A floor-standing machine has a welded cabinet, and this post is the upright at each of its corners, 800 a year. It stands on a foot plate, whose two outer edges lie 5 mm inside the cabinet's outside, and the frame's top must lie 537.7 mm above that plate. Horizontal rails, 38.1 mm wide and 50.8 high, are welded to two neighbouring faces at the bottom and again at the top, flush with the cabinet's outside; the front posts take one more, 38.1 high, from 426 mm up. The stem of an M16 levelling foot comes up through the plate and at least 36 mm into the post, its axis 24 mm from both outer faces. With 170 kg of machine and work rocking on two diagonal feet, one post carries 834 N. It stands indoors.

The foot's stem settles the form: it has to rise inside the post, so this is a tube. I take 38.1 mm square tube in S235, as wide as the rails, which lets both welded faces finish flush.

The wall is 2.1 mm. Measured from the outer faces, the stem reaches to 24 + 8 = 32 mm and the far wall begins at 36, so 4 mm stay free and the foot can be screwed up further.

The section has about 295 mm² of steel, and 834 N on it is less than 3 MPa. At the foot the two outer walls overhang the plate, and the other two bear on it with about 133 mm². That makes 6.3 MPa, so load is no concern. The post is sawn square to 537.7 mm and has no holes. All four are the same piece and can go into any corner.

The part in build123d (millimetres):

```python
"""Post, drawn lying along x with its middle at x = 0; either end can stand on the foot plate."""

from build123d import *

BASE_Z, TABLE_Z = 84, 630
TABLE_T, SHIM = 7.8, 0.5  # the table's top is ground, and shimmed level on the welded frame
TABLE_UNDER = TABLE_Z - TABLE_T
FRAME_TOP = TABLE_UNDER - SHIM
TUBE = 38.1
TUBE_WALL = 2.1
TUBE_R = 3
CUT = Mode.SUBTRACT


def both(size):
    return (-size / 2, size / 2)


def outline(points, plane=Plane.XY):
    """A closed sketch through (x, y) or (x, y, corner radius)."""
    with BuildSketch() as sketch:
        Polygon(*[p[:2] for p in points], align=None)
        for radius in sorted({p[2] for p in points if len(p) > 2}):
            fillet([sketch.vertices().sort_by_distance(p[:2])[0] for p in points if p[2:] == (radius,)], radius)
    return plane * sketch.sketch


def prism(points, plane, length, mode=Mode.ADD):
    extrude(outline(points, plane), amount=length, dir=plane.z_dir, mode=mode)


def oblong(x, y, radius):
    return [(x[0], y[0], radius), (x[1], y[0], radius), (x[1], y[1], radius), (x[0], y[1], radius)]


def frame_tube(length, height):
    """A tube along x, centred in x and y, with its underside on z = 0."""
    end = Plane.YZ.offset(-length / 2)
    prism(oblong(both(TUBE), (0, height), TUBE_R), end, length)
    prism(oblong(both(TUBE - 2 * TUBE_WALL), (TUBE_WALL, height - TUBE_WALL), TUBE_R - TUBE_WALL), end, length, CUT)


with BuildPart() as post:
    frame_tube(FRAME_TOP - BASE_Z, TUBE)

result = post.part
```
